Each of four plug-in heater controllers in a 7 U subrack needs a front plate, 240 a year, on a 69 mm pitch and in a height of 311 mm. From the plate's centre, M4 screws hold it to the zinc-plated flanges of the earthed subrack at ±146 mm, and at ±118 mm pull knobs with M3 studs pass through it into the threads of two brackets, 22 mm high and centred at ±111.5 mm, that hold the circuit board; the hand pulls with up to 90 N. The plate also carries a snap-in temperature controller (opening 45 x 22.2 mm, bezel 50 x 28 mm) and a snap-in rocker switch for the heater's 208 V (opening 21 x 45 mm, bezel 25 x 50 mm), which an operator must read and reach easily between the knobs.

The pull goes from the knobs' studs straight into the board's brackets, so the plate is hardly bent. A flat blank of 2.5 mm aluminium, cut by laser and painted on its front only, is enough. Its back must stay bare: the switch carries 208 V, and paint there would part the plate, the brackets and the metal knobs from the subrack's earth. There are no folds.

It measures 68.4 x 310.35 mm, which leaves 0.6 mm between neighbours.

The controller sits high, at 83 mm, where it is easiest to read. Its opening ends at 94.1 mm, 6.4 mm below the upper bracket. Its bezel ends 16 mm below the rim of a 10 mm knob, so fingers can get round it. Beside the opening 11.7 mm of plate remain.

The switch sits at −52 mm, well apart from the controller, so a hand on it doesn't hide the display. Its bezel ends at −77 mm, and the lower knob stays free as well.

Screw holes are 4.5 mm and knob holes 3.4 mm, with play for the subrack's tolerances.

The part in FreeCAD (millimetres):

```python
"""Heater face."""

import FreeCAD as App
import Part
from FreeCAD import Vector

U = 44.45
PANEL_GAP = 0.8
CLEAR = {2.9: 3.2, 3: 3.4, 4: 4.5, 5: 5.5, 6: 6.6, 10: 11, 12: 13.5}
FACE_T, MODULE_PITCH, MODULE_GAP = 2.5, 69, 0.6
SUBRACK_H = 7 * U - PANEL_GAP
MODULE_SCREW_Y, CARD_SCREW_Y = 146, 118
CONTROLLER_Y, CONTROLLER_CUT = 83, (45, 22.2)  # 1/32 DIN, IEC 61554
ROCKER_Y, ROCKER_CUT = -52, (21, 45)


def pierce(shape, points, d):
    """Round holes through the face."""
    holes = [Part.makeCylinder(d / 2, FACE_T + 2, Vector(x, y, -1)) for x, y in points]
    return shape.cut(holes)


def cut_out(shape, points, size):
    """Rectangular openings through the face."""
    w, h = size
    openings = [Part.makeBox(w, h, FACE_T + 2, Vector(x - w / 2, y - h / 2, -1)) for x, y in points]
    return shape.cut(openings)


def block(w, h, z0, z1, r):
    box = Part.makeBox(w, h, z1 - z0, Vector(-w / 2, -h / 2, z0))
    upright = [e for e in box.Edges if e.BoundBox.ZLength > (z1 - z0) / 2]
    return box.makeFillet(r, upright)


def module_face():
    plate = block(MODULE_PITCH - MODULE_GAP, SUBRACK_H, 0, FACE_T, r=0.5)
    return pierce(plate, [(0, -MODULE_SCREW_Y), (0, MODULE_SCREW_Y)], CLEAR[4])


face = module_face()
face = cut_out(face, [(0, CONTROLLER_Y)], CONTROLLER_CUT)
face = cut_out(face, [(0, ROCKER_Y)], ROCKER_CUT)
face = pierce(face, [(0, -CARD_SCREW_Y), (0, CARD_SCREW_Y)], CLEAR[3])

result = face
Part.show(result)
```
